This body joins everything on a tripod. Datum: column axis, height 0 at the leg pivots, x toward leg 1.

- Legs: three, 120° apart, on tangential 6.4 × 37 mm barrels at 42 mm radius. Heads are 30 mm wide, reach 17.5 mm above the pivot and 15.4 mm toward the column, enter from below and swing out 23.5°. Up to 150 N each.
- Column: 23 mm, sliding, with 1.5 mm radius grooves at ±y. A lid guides it at +34.
- Lid: 45.8 mm register at +28; two 4.6 mm hooks catch at +5, x = 8.
- Crank: along y at x 15.3, height 18. Shaft 6 mm toward −y, 4.8 mm beyond an 11 mm wide, 15.3 mm pinion. A 0.7 mm clip sits on the shaft at y −6.5; the crank's 10.5 mm nose enters from y −33 to −23.
- Brake shoe: at −x, 12 mm wide, −16 to +30. A spring at +7.5 reacts 112 N on your wall, 22.6 mm out; an M5 screw enters at −3.5, through a nut that bears on the inside of the same wall.
- Below: M28×1 tube, end at −19.
- Level: 12 × 6 mm, seen from above.

Damp sites; 30,000 a year.

One moulding in glass-filled nylon (PA6-GF30) can hold all these seats in line.

Each leg sits between two ears, 5 mm thick at the rim and 4 mm at the pivot. The 37 mm barrel reaches only 3 mm into the second ear, where half of the 150 N bears with 75 / (3 × 6.4) = 3.9 MPa. The ears' inner faces open downward by 0.6°, for draft and for the legs' entry. The roof, 18.3 mm up, clears the heads by 0.8 mm.

The column's bore is tightest at its foot, 23.3 mm, and widens upward. With the lid's guide that gives a 53 mm span. Pockets separate the bore's sleeve from the outer wall, so neither becomes a lump. They open upward, as do the pinion's room and the 12.2 mm shoe slot.

Side cores form the crank bearings, hook windows and screw hole. The pivot holes and the M28 thread are cut after moulding, because they would need slanted slides and a turning core. The level sits in a lug above one leg.

CAD program (CadQuery, mm):

```python
"""Hub."""

from math import hypot, radians, tan
import cadquery as cq

DRAFT = 0.6
Y = (0, 1, 0)
Z = (0, 0, 1)
MINUS_X = (-1, 0, 0)
MINUS_Y = (0, -1, 0)
MINUS_Z = (0, 0, -1)
LEGS = (0, 120, 240)
PIVOT_R = 42
PIVOT_HOLE = 6.5
CENTRE_D = 28
CENTRE_PITCH = 1
HUB_R, HUB_TOP, HUB_LOW, BOSS_R, BOSS_LOW = 25.5, 28, -19, 18, -37
HUB_IN, HUB_FLOOR, SLEEVE_R, RIB, HUB_RECESS, HUB_THREAD = 23, -16, 14.4, 2.6, 3, 16
EAR_IN, EAR_OUT, EAR_TIP, EAR_WIDEST, ROOF, ROOF_END = 15, 20, 54.5, -6, 18.3, 40.5
LEVEL_AT, LEVEL_R, VIAL_D, VIAL_H = 35.2, 11, 12, 6
WINDOW_X = 8
WINDOW_TOP = 5
WINDOW_W = 6.5
LOCK_Z = -3.5
LOCK_SEAT = 22.4
LOCK_SLOT = 12.2
LOCK_BOSS = 28
COLUMN_D = 23
KEY_R = 1.5
MODULE = 0.9
TEETH = 15
PINION_W = 11
RACK_LINE = 8.55
CRANK_X, CRANK_Z, CRANK_D, CRANK_BOSS = RACK_LINE + MODULE * TEETH / 2, 18, 16, 33
SHAFT_D = 6
STUB_D = 4.8
STUB_L = 3
CLIP_AT = 6.5
CLIP_W = 0.75
NOSE_AT = 23
NOSE_D = 10.5


def block(x, y, start, end, angle=DRAFT):
    """A box over an x and a y range at height start, drawn to height end; it narrows on the way, or widens with a negative angle."""
    dx, dy, height = x[1] - x[0], y[1] - y[0], abs(end - start)
    inset = height * tan(radians(angle))
    if end < start:  # the wedge stands on its lower end
        dx, dy, inset = dx - 2 * inset, dy - 2 * inset, -inset
    return cq.Workplane("XZ", origin=(sum(x) / 2, sum(y) / 2, min(start, end))).wedge(
        dx, height, dy, inset, inset, dx - inset, dy - inset, centered=(True, False, True))


def turned(*points):
    """A body of revolution from (radius, height) corners."""
    return cq.Workplane("XZ").polyline(points).close().revolve(360, (0, 0, 0), (0, 1, 0))


def rod(d, start, way, length, angle=0):
    """A cylinder, or a cone with draft, from a point along a direction."""
    tip = d / 2 - length * tan(radians(angle))
    start, way = cq.Vector(start), cq.Vector(way)
    if angle:
        return cq.Workplane(obj=cq.Solid.makeCone(d / 2, tip, length, start, way))
    return cq.Workplane(obj=cq.Solid.makeCylinder(d / 2, length, start, way))


def cap_room():
    """The room between two ears, open downward; 2 x EAR_IN wide at the pivot."""
    half = EAR_IN - HUB_LOW * tan(radians(DRAFT))
    return block((0, 70), (-half, half), HUB_LOW, ROOF)


def ears():
    """Two ears with raised rims, and the roof between them."""
    side = (
        cq.Workplane("XZ")
        .moveTo(44, -17)
        .lineTo(8, HUB_LOW + 0.2)
        .lineTo(8, HUB_TOP - 0.5)
        .lineTo(18, HUB_TOP - 0.5)
        .tangentArcPoint((EAR_TIP, EAR_WIDEST + 1), relative=False)
        .tangentArcPoint((44, -17), relative=False)
        .close()
    )
    outline = side.val()
    rim = outline.translate(cq.Vector(0, -EAR_OUT, 0)).offset2D(-1.6)[0]
    floor = rim.offset2D(-tan(radians(62)), "intersection")[0].translate(cq.Vector(0, 1, 0))
    saddle = block((-60, 60), (1 - EAR_IN, EAR_IN - 1), ROOF + 3.2, HUB_TOP, -20)
    roof_end = cq.Workplane("XY", origin=(ROOF_END, 0, ROOF)).box(
        10, 2 * (EAR_IN - ROOF * tan(radians(DRAFT))), 3, centered=(False, True, False))
    return (
        side.extrude(EAR_OUT)
        .faces("<Y").edges().fillet(0.8)
        .cut(cq.Workplane(obj=cq.Solid.makeLoft([rim, floor], True)))
        .mirror("XZ", union=True)
        .cut(cap_room())
        .cut(saddle)
        .cut(roof_end)
    )


def guide_hole(play):
    """The column's room with its two keys, wider toward the top."""
    hole = rod(COLUMN_D + 2 * play, (0, 0, HUB_LOW), Z, HUB_TOP - HUB_LOW, -DRAFT)
    for y in (COLUMN_D / 2, -COLUMN_D / 2):
        hole = hole.cut(rod(2 * (KEY_R - play), (0, y, HUB_LOW), Z, HUB_TOP - HUB_LOW, DRAFT))
    return hole


def window(y, grow):
    """The outline of a hook window, grown all round."""
    r, low = WINDOW_W / 2 + grow, WINDOW_TOP - 3.5
    return (
        cq.Workplane("XZ", origin=(WINDOW_X, y, 0))
        .moveTo(-r, WINDOW_TOP + grow)
        .lineTo(-r, low)
        .threePointArc((0, low - r), (r, low))
        .lineTo(r, WINDOW_TOP + grow)
        .close()
        .val()
    )


def hub_cores():
    """What the side cores leave open: both crank bearings and a hook window, the other window, the lock screw's hole."""
    right = cq.Workplane(obj=cq.Solid.makeLoft([window(18.5, 0), window(38.5, 20 * tan(radians(DRAFT)))], True))
    left = right.mirror("XZ")
    bearing = (
        rod(SHAFT_D + 0.15, (CRANK_X, -CLIP_AT, CRANK_Z), MINUS_Y, NOSE_AT, -DRAFT)
        .union(rod(NOSE_D + 0.4, (CRANK_X, 0.5 - NOSE_AT, CRANK_Z), MINUS_Y, 12, -DRAFT))
        .union(rod(STUB_D + 0.15, (CRANK_X, -CLIP_AT, CRANK_Z), Y, CLIP_AT + PINION_W / 2 + STUB_L + 0.5))
    )
    return left, bearing, right, rod(5.3, (1 - LOCK_SEAT, 0, LOCK_Z), MINUS_X, LOCK_BOSS - LOCK_SEAT + 2)


def lug(r, top):
    """A round-ended lug from the roof up, with 2 degrees of draft."""
    tip = r - (top - ROOF) * tan(radians(2))
    end = (
        cq.Workplane("YZ", origin=(LEVEL_AT, 0, 0))
        .polyline([(0, ROOF), (-r, ROOF), (-tip, top), (0, top)])
        .close()
        .revolve(180, (0, 0, 0), (0, 1, 0))
    )
    return (
        cq.Workplane("YZ", origin=(15, 0, 0))
        .polyline([(-r, ROOF), (r, ROOF), (tip, top), (-tip, top)])
        .close()
        .extrude(LEVEL_AT - 15)
        .union(end)
    )


def hub_waist():
    """Blends the ears into the body."""
    low, height = HUB_LOW + 1.5, HUB_TOP - 2 - (HUB_LOW + 1.5)
    level = cq.Workplane("XY", origin=(0, 0, low))
    arm = level.box(32, 2 * EAR_OUT - 2, height, centered=(False, True, False))
    gap = level.box(40, 2 * EAR_IN + 3, height, centered=(False, True, False))
    waist = level.circle(HUB_R + 0.1).extrude(height)
    for turn in LEGS:
        waist = waist.union(arm.rotate((0, 0, 0), Z, turn))
    waist = waist.edges("|Z").filter(lambda e: hypot(e.Center().x, e.Center().y) < HUB_R + 1).fillet(10)
    for turn in LEGS:
        waist = waist.cut(gap.rotate((0, 0, 0), Z, turn))
    return waist.intersect(level.circle(31).extrude(height))


def hub_pockets(pinion_y):
    """The pockets between sleeve and wall, parted by ribs."""
    top = HUB_TOP - HUB_RECESS
    lock_rib = LOCK_SLOT / 2 + RIB + 0.2
    pockets = rod(2 * HUB_IN, (0, 0, top), MINUS_Z, top - HUB_FLOOR, DRAFT)
    pockets = pockets.cut(rod(2 * SLEEVE_R, (0, 0, top), MINUS_Z, top - HUB_FLOOR, -DRAFT))
    for x, y in (
        ((0.4 - RIB / 2, RIB / 2 - 0.4), (-30, 30)),
        ((0, 30), (pinion_y[0] - RIB, pinion_y[0])),
        ((0, 30), (pinion_y[1], pinion_y[1] + RIB)),
        ((-30, 0), (-lock_rib, lock_rib)),
    ):
        pockets = pockets.cut(block(x, y, top, HUB_FLOOR, -DRAFT))
    return pockets


def hub_moulding():
    pinion_y = (-CLIP_AT - CLIP_W - 0.1, PINION_W / 2 + 0.3)
    pod = lug(LEVEL_R, HUB_TOP - 0.2).faces(">Z").edges().fillet(1.5)
    # in front of the pinion
    blister = rod(27, (HUB_R, 0, ROOF + 1), Z, 6, 8).faces(">Z").edges().fillet(4)
    lug_room = lug(LEVEL_R - 2.6, HUB_TOP - 3)
    vial_room = block((HUB_R - 5, HUB_R + 5), (2.5 - LEVEL_R, LEVEL_R - 2.5), ROOF, HUB_TOP - 3).cut(
        rod(VIAL_D + 3.4, (LEVEL_AT, 0, ROOF), Z, HUB_TOP - 3 - ROOF, -DRAFT))
    pinion_room = block((5, HUB_IN + 0.2), (pinion_y[0] + 0.1, pinion_y[1] - 0.1), CRANK_Z - 8.5, HUB_TOP, -DRAFT)
    lock_room = block((-LOCK_SEAT, -5), (-LOCK_SLOT / 2, LOCK_SLOT / 2), HUB_FLOOR, HUB_TOP, -DRAFT)
    vial = rod(VIAL_D + 0.25, (LEVEL_AT, 0, HUB_TOP), MINUS_Z, VIAL_H, DRAFT)

    pair = ears()
    p = pair
    for turn in LEGS[1:]:
        p = p.union(pair.rotate((0, 0, 0), Z, turn))
    p = p.union(hub_waist()).union(blister)
    p = p.cut(rod(21, (HUB_R, 0, ROOF), Z, 4, 25))
    for turn in LEGS[1:]:
        p = p.union(pod.rotate((0, 0, 0), Z, turn))
    p = p.cut(lug_room.rotate((0, 0, 0), Z, LEGS[2]))
    p = p.cut(vial_room.rotate((0, 0, 0), Z, LEGS[1]))
    p = p.union(turned((0, BOSS_LOW), (BOSS_R - 2, BOSS_LOW), (BOSS_R - 0.3, BOSS_LOW + 4), (BOSS_R, HUB_LOW), (HUB_R - 0.4, HUB_LOW),
                       (HUB_R, ROOF), (HUB_R - 0.15, HUB_TOP), (0, HUB_TOP)))
    p = p.union(rod(CRANK_D, (CRANK_X, -CRANK_BOSS, CRANK_Z), Y, 17, -DRAFT))
    p = p.union(rod(14, (-HUB_IN, 0, LOCK_Z), MINUS_X, LOCK_BOSS - HUB_IN, 10))
    p = p.cut(rod(2 * HUB_IN, (0, 0, HUB_TOP), MINUS_Z, HUB_RECESS))
    p = p.cut(hub_pockets(pinion_y))
    p = p.cut(guide_hole(0.15))
    p = p.cut(pinion_room)
    p = p.cut(lock_room)
    p = p.cut(rod(CENTRE_D - CENTRE_PITCH - 0.1, (0, 0, HUB_LOW), MINUS_Z, HUB_LOW - BOSS_LOW, -DRAFT))
    for core in hub_cores():
        p = p.cut(core)
    return p.cut(vial.rotate((0, 0, 0), Z, LEGS[1]))


p = hub_moulding().cut(rod(CENTRE_D, (0, 0, BOSS_LOW), Z, HUB_THREAD))
for turn in LEGS:
    p = p.cut(rod(PIVOT_HOLE, (PIVOT_R, -EAR_OUT, 0), Y, 2 * EAR_OUT).rotate((0, 0, 0), Z, turn))

result = p
```
